- 3,000 a year, for a classroom claw whose gears pupils should be able to watch but not touch from above.
- The plate closes the claw's top: it shuts in two jaws and a pinion, and holds the upper ends of the jaws' pivot screws.
- Datum: midway between the pivots, on the plate's lower face; x to the rear, y sideways, in mm.
- Pivot screws: M3, from below, each in a thread of its own in the base plate, at (0, ±12.1), reaching 5.6 above the datum face. They alone carry the plate and must hold it at a set height. Each loads it sideways with up to 18 N.
- Jaw teeth reach 13 from each pivot, but never past y = ±24.4. The pinion, 14 across, turns at (16.9, 5.3).
- On the pinion lie a washer, 7 across, and a screw head. They rise 2.2 above the datum face, and a screwdriver must reach them with the plate on.
- Pupils may fit it upside down.

Pupils are to watch the gears, so the plate is clear acrylic, laser-cut from 5 mm sheet. At that thickness the pivot screws use its whole depth and end 0.6 mm above it. They form their threads in drilled 2.7 mm pilots. As each screw is threaded in the base plate too, it holds the two plates apart without nuts or spacers. The height is set as the screws enter: the plate is held down on a 0.4 mm feeler that lies on the jaws, which is drawn out once the screws are tight. Small countersinks below find the screws' tips.

Two faceted lobes, 49.8 mm across, cover the jaw teeth. The rear runs back to x = 28.3, past the pinion's edge at 23.9.

A 7.6 mm hole over the pinion clears the washer by 0.3 mm all round and lets the screwdriver in. A second hole mirrors it at y = -5.3, so a plate turned over still gives access; it only lacks the lead-ins on that side. A web of 3 mm remains between the holes.

The model, in build123d:

```python
"""Cover plate."""

import math
from build123d import *

SHEET = 5
LEAD_IN = 0.3  # on the side of a hole where its screw enters
MODULE = 1
JAW_TEETH = 24  # of the whole wheel that each sector is part of
PINION_TEETH = 12
MESH_PLAY = 0.2  # added to each centre distance, for 0.15 of backlash
SHAFT_Y = 5.3
M3_PILOT = 2.7
PIVOT_Y = (MODULE * JAW_TEETH + MESH_PLAY) / 2
PINION_CENTRES = MODULE * (JAW_TEETH + PINION_TEETH) / 2 + MESH_PLAY
SERVO_X = math.sqrt(PINION_CENTRES**2 - (PIVOT_Y - SHAFT_Y) ** 2)
PIVOTS = [(0, PIVOT_Y), (0, -PIVOT_Y)]
FRONT_X = -13.3
NOTCH_Y = 5
NOTCH_DEPTH = 2.1
LOBE_Y = 24.9
LOBE_FACET = 7.6
LOBE_REAR_X = 5.6
WAIST_Y = 18
REAR_X = 28.3
ACCESS_D = 7.6  # takes the washer; mirrored, as the cover is symmetric
TAB_Y = 14.4


def plate_outline():
    """Two faceted lobes round the pivots, and the waist over the servo."""
    half = [
        (REAR_X, TAB_Y),
        (REAR_X - (WAIST_Y - TAB_Y), WAIST_Y),
        (LOBE_REAR_X + (LOBE_Y - WAIST_Y), WAIST_Y),
        (LOBE_REAR_X, LOBE_Y),
        (FRONT_X + LOBE_FACET, LOBE_Y),
        (FRONT_X, LOBE_Y - LOBE_FACET),
        (FRONT_X, NOTCH_Y),
        (FRONT_X + NOTCH_DEPTH, NOTCH_Y - NOTCH_DEPTH),
    ]
    with BuildSketch(mode=Mode.PRIVATE) as outline:
        Polygon(*half, *[(x, -y) for x, y in reversed(half)], align=None)
    return outline.sketch


def underside(points):
    """Places on a piece's lower face, for holes that are drilled from there."""
    return [Location((x, y, 0), (180, 0, 0)) for x, y in points]


outline = plate_outline()
with BuildPart() as cover:
    with BuildSketch():
        add(outline)
        with Locations((SERVO_X, SHAFT_Y), (SERVO_X, -SHAFT_Y)):
            Circle(ACCESS_D / 2, mode=Mode.SUBTRACT)
    extrude(amount=SHEET)
    with Locations(*underside(PIVOTS)):
        CounterSinkHole(M3_PILOT / 2, M3_PILOT / 2 + LEAD_IN, SHEET, 90)

result = cover.part
```
